An overhead carriage tells its control where the track ends by passing a target under inductive sensors. Design the target; 20 are needed a year.
- It stands on the carriage's flat steel deck, 30.75 thick (31.75 plate, milled underneath), centred under the line of sensors.
- The sensors' faces pass 42.75 above the deck. Their rated sensing range is 15 mm.
- Free width beside the sensor line: 62 on one side, 30 on the other.
- At 2.5 m/s a sensor must see it for at least 50 ms.
- At the track's end the sensor switches as the absorber is touched, and must stay on for the next 75 mm of travel.
- There is no load but its own inertia in a hard stop of about 5 g.

Inductive sensors see mild steel best, so the target is a plain S235 bar, sawn to length and zinc-plated.

It is 38 high, which leaves 4.75 mm to the sensors. That is well inside their 15 mm, yet enough that a little unevenness in the track won't make them touch. The deck itself stays 42.75 away and isn't seen.

Length follows from time: 160 mm at 2.5 m/s gives 64 ms. It also covers the 75 mm that the carriage may travel on after the end sensor has switched.

At 25 wide it keeps well inside the free width. Two M6 screws, 100 apart, go down through it into the deck. Their heads sit in counterbores 7 deep, so nothing stands up toward the sensors.

CAD program (build123d, mm):

```python
"""Switch cam."""

import math
from typing import NamedTuple
from build123d import *

FLIP = Rot(180, 0, 0)
PITCH = {3: 0.5, 4: 0.7, 5: 0.8, 6: 1, 8: 1.25, 10: 1.5, 12: 1.75, 16: 2}
CLEARANCE = {3: 3.4, 4: 4.5, 5: 5.5, 6: 6.6, 8: 9, 10: 11, 12: 13.5, 16: 17.5}
HEAD = {3: 5.5, 4: 7, 5: 8.5, 6: 10, 8: 13, 10: 16, 12: 18, 16: 24}  # head diameters, ISO 4762
LEAD_IN = 0.5
POINT = 118


def row(pitch, count, x=0, y=0):
    return [(x, y + (k - (count - 1) / 2) * pitch) for k in range(count)]


def mirrored(corners):
    """The same outline or pattern, seen from its back."""
    return [(c[0], -c[1], *c[2:]) for c in corners[::-1]]


def wrap(corners):
    """For each corner circle of a convex outline: centre, radius and the angles between which the outline follows it."""
    if len(corners) == 1:
        return [(*corners[0], 0, math.pi), (*corners[0], math.pi, math.tau)]
    ways = [math.atan2(b[1] - a[1], b[0] - a[0]) - math.acos((a[2] - b[2]) / math.dist(a[:2], b[:2])) for a, b in zip(corners, corners[1:] + corners[:1])]
    return [(*c, ways[k - 1], ways[k - 1] + (ways[k] - ways[k - 1] + 1e-9) % math.tau - 1e-9) for k, c in enumerate(corners)]


class Holes(NamedTuple):
    """Like holes, down from their mouths' face. kind: drill, tap, ream, flat (counterbore) or bore (seat with lead-in). cone: a countersink."""
    face: Location
    spots: list
    d: float
    depth: float
    kind: str = "drill"
    through: bool = False
    cone: float = 0

    @property
    def full(self):
        """The depth that the sizing tool reaches."""
        return self.depth + self.through * (2 * PITCH[self.d] + 0.2 if self.kind == "tap" else 0.6)

    @property
    def pilot(self):
        """Diameter and depth of the drilled hole."""
        if self.kind == "tap":
            return round(self.d - PITCH[self.d] + 0.01, 1), self.full + (0 if self.through else 2 * PITCH[self.d])
        if self.kind == "ream":
            return round(self.d - (0.5 if self.d > 13 else 0.2), 1), self.full + 0.52
        return self.d, self.full

    def back(self):
        """Through holes, made from their other end."""
        return self._replace(face=self.face * Pos(0, 0, -self.depth) * FLIP, spots=mirrored(self.spots))


class Pocket(NamedTuple):
    """A milled floor: all that stands on it inside the corner circles is taken away, up to height."""
    face: Location
    corners: list
    height: float


class Bolts(NamedTuple):
    """A screw pattern on each of its joint faces, whose z points to the heads. sink: depth of the counterbore."""
    faces: list
    spots: list
    m: int
    grip: float
    length: int
    sink: float = 0
    standard: str = "ISO4762"

    def seen(self, place, only):
        return [place.inverse() * f for f in (self.faces if only is None else [self.faces[only]])]

    def clear(self, place, only=None):
        """The holes of the clamped piece that stands at place."""
        mouths = [f * Pos(0, 0, self.grip + self.sink) for f in self.seen(place, only)]
        sunk = [Holes(f, self.spots, HEAD[self.m] + 1, self.sink, "flat") for f in mouths if self.sink]
        cone = 2.25 * self.m * (self.standard == "ISO10642")
        return sunk + [Holes(f, self.spots, CLEARANCE[self.m], self.grip + self.sink, "drill", True, cone) for f in mouths]

    def tapped(self, place, only=None, through=0):
        """The holes of the threaded piece that stands at place."""
        depth = through or math.ceil(self.length - self.grip + 1.5 * PITCH[self.m])
        return [Holes(f, self.spots, self.m, depth, "tap", bool(through)) for f in self.seen(place, only)]


BEAM_UNDER = 1416
SEAT_STOCK = 0.5
PAD_T = 16 - SEAT_STOCK
RAIL_Z = BEAM_UNDER - PAD_T
BLOCK_H = 48
CARRIAGE_Y = -2420
CARRIAGE_T = 31.75
BLOCK_Z = RAIL_Z - BLOCK_H
BASE_Z = BLOCK_Z - 30
DECK_Z = BASE_Z - 1 + CARRIAGE_T
CAM_X = 85
CAM_L = 160
CAM_W = 25
CAM_T = 38
CAM_AT = Pos(CAM_X, CARRIAGE_Y, DECK_Z)
CAM_BOLTS = Bolts([CAM_AT], row(100, 2), 6, CAM_T - 7, 40, 7)
CAM_CUTS = CAM_BOLTS.clear(CAM_AT)
UP = (Align.CENTER, Align.CENTER, Align.MIN)


def outline(corners, place=Pos()):
    """The face inside a line drawn tight round the corner circles."""
    points = [[(x + r * math.cos(t), y + r * math.sin(t)) for t in (a, (a + b) / 2, b)] for x, y, r, a, b in wrap(corners)]
    with BuildSketch() as sketch:
        if len(corners) == 1:
            with Locations(corners[0][:2]):
                Circle(corners[0][2])
        else:
            with BuildLine():
                for arc, following in zip(points, points[1:] + points[:1]):
                    ThreePointArc(*arc)
                    Line(arc[2], following[0])
            make_face()
    return place * sketch.face()


def spun(points, place=Pos()):
    """A body of revolution about z from (radius, z) or (radius, z, fillet) points."""
    with BuildPart() as part:
        with BuildSketch(Plane.XZ) as sketch:
            with BuildLine():
                Polyline(*[p[:2] for p in points], close=True)
            make_face()
            for p in (p for p in points if len(p) > 2):
                fillet(sketch.vertices().sort_by_distance((*p[:2], 0))[0], p[2])
        revolve(axis=Axis.Z)
    return place * part.part


def hole_shape(holes):
    r, (pilot, deep) = holes.d / 2, holes.pilot
    if holes.kind == "bore":
        return spun([(0, 0), (r + LEAD_IN, 0), (r, -LEAD_IN), (r, -holes.full), (0, -holes.full)])
    points = [(0, 0), (max(holes.cone / 2, r), 0), (r, min(r - holes.cone / 2, 0)), (r, -holes.full), (pilot / 2, -holes.full), (pilot / 2, -deep)]
    tip = 0 if holes.kind == "flat" else pilot / 2 / math.tan(math.radians(POINT / 2))
    return spun([*dict.fromkeys(points), (0, -deep - tip)])


def machine(cuts):
    """Cuts pockets and hole patterns into the part that is being built."""
    for cut in cuts:
        if isinstance(cut, Pocket):
            extrude(outline(cut.corners, cut.face), cut.height + 0.5, Plane(cut.face).z_dir, mode=Mode.SUBTRACT)
        else:
            shape = hole_shape(cut)
            with Locations(*[cut.face * Pos(*s) for s in cut.spots]):
                add(shape, mode=Mode.SUBTRACT)


width = CAM_W
length = CAM_L
height = CAM_T
cuts = CAM_CUTS

with BuildPart() as part:
    Box(width, length, height, align=UP)
    machine(cuts)

result = part.part
```
